A sprayer drone's tank stands on rails between four legs. Something has to tie its side to each leg so that it can't shift or tip.
- Leg: round aluminium tube, 18 mm outside with a 1 mm wall and a 4.5 mm cross hole. It leans 18° in a plane parallel to the tank's side.
- Tank: a threaded M4 boss faces the leg. Its flat face is 12 mm from the leg's axis, and its thread is 12 mm deep.
- One M4 bolt, 35 mm long, goes in from the far side, through the leg and into the boss.
- Load: up to 100 N in any direction across the bolt, in a hard landing.
- The part is slid along the leg in assembly.
- Outdoors, wet with chemicals. 800 pieces a year.

A bolt pulled up against a bare round tube would touch it along a line and dent the 1 mm wall. The part therefore gives the tube a close sleeve and the bolt two flat seats. These spread the bolt's pull but don't stop it, since sleeve and tube are both hollow: the 2 N m usual for M4 would pull with 2 / (0.2 × 0.004) = 2,500 N and squeeze both out of round for good. The bolt is therefore tightened to only 0.4 N m, which pulls with 500 N, on top of the drag of a nylon patch on its thread. The patch keeps it from working loose.

The sleeve is 44 mm long and 23 mm outside, bored 18.15 mm so that it slides on, with a 0.5 mm lead-in at both ends. On each side a round pad, 11 mm across at its face, ends 12 mm from the axis. One meets the tank's boss and the other takes the bolt's head. The grip is thus 24 mm, and the 35 mm bolt enters the boss by 11 of its 12 mm. Since the pads are round, the leg's lean needs no left and right versions.

I mould it in glass-filled nylon, which 800 a year justify. The pads have 2° of draft and stand only 0.5 mm proud of the sleeve.

CAD program (CadQuery, mm):

```python
"""Tank collar."""

import math
import cadquery as cq

def tan(a): return math.tan(math.radians(a))


CLEAR = {3: 3.4, 4: 4.5, 5: 5.5}  # ISO 273 medium
SLIP = 0.15
LEAD_IN = 0.5
LEG_D = 18
TEE_WALL = 2.5
BOSS_D = 9
COLLAR_H = 44
LEG_PAD = LEG_D / 2 + TEE_WALL + 0.5


def pad(reach, d=BOSS_D):
    """A drafted bolt boss to each side."""
    return (
        cq.Workplane("XY")
        .polyline([
            (0, -reach),
            (d / 2, -reach),
            (d / 2 + reach * tan(2), 0),
            (d / 2, reach),
            (0, reach),
        ])
        .close()
        .revolve(360, (0, 0, 0), (0, 1, 0))
    )


size = 4

result = (
    cq.Workplane("XY")
    .circle(LEG_D / 2 + TEE_WALL)
    .extrude(COLLAR_H / 2, both=True)
    .union(pad(LEG_PAD, BOSS_D + 2 * (size - 3)))
    .cut(cq.Workplane("XY").circle((LEG_D + SLIP) / 2).extrude(COLLAR_H, both=True))
    .faces("|Z")
    .edges(cq.selectors.RadiusNthSelector(0))
    .chamfer(LEAD_IN)
    .cut(cq.Workplane("XZ").circle(CLEAR[size] / 2).extrude(2 * LEG_PAD, both=True))
)
```
